A welding table's top plate, 20 mm of steel, reaches 385 mm past the outer face of its 80 mm square legs, and this part props that overhang from the leg. Measured from the corner where the leg's face meets the plate's underside, it may run outward under the plate and down the leg, centred on the leg's width. A sheet cover lies on the same leg face, 10 mm to one side of the part's middle plane, with its top edge 85 mm below the plate. The worst load is 3.7 kN downward, 390 mm out from the leg: the weld force and half of a heavy workpiece. The shop is dry and indoors, and 160 are needed a year.

The rib carries a cantilever load, so its depth should follow the bending moment. It is a triangle-like plate, laser-cut from 10 mm S235 and welded to leg and top plate: 370 mm long, 125 mm deep at the leg and 25 mm at the tip.

At the leg the rib alone sees 3.7 kN x 390 mm / 26,040 mm³ = 55 MPa. The weakest place is further out, because depth falls faster than the moment allows: about 320 mm from the leg it is 38.5 mm deep and sees 3.7 kN x 70 mm / 2,470 mm³ = 105 MPa. That is under half of S235's yield, and the welded top plate helps.

At 10 mm thick it leaves 5 mm beside the cover. The blunt tip gives the weld an end to run round, and its lower corner is rounded by 10 mm, as it sits at knee height.

CAD program (build123d, mm):

```python
"""Table rib."""

from build123d import *

RIB_L, RIB_ROOT, RIB_TIP, RIB_T = 370, 125, 25, 10


def outline(*corners):
    """A polygon in the sketch; a third number rounds that corner."""
    with BuildSketch() as shape:
        Polygon(*[c[:2] for c in corners], align=None)
        for x, y, r in (c for c in corners if len(c) == 3):
            fillet(shape.vertices().sort_by_distance((x, y, 0))[0], r)
    face = shape.sketch.face()
    return face if face.normal_at().Z > 0 else -face


with BuildPart() as rib:
    extrude(outline((0, 0), (0, -RIB_ROOT), (RIB_L, -RIB_TIP, 10), (RIB_L, 0)), RIB_T)

result = rib.part
```
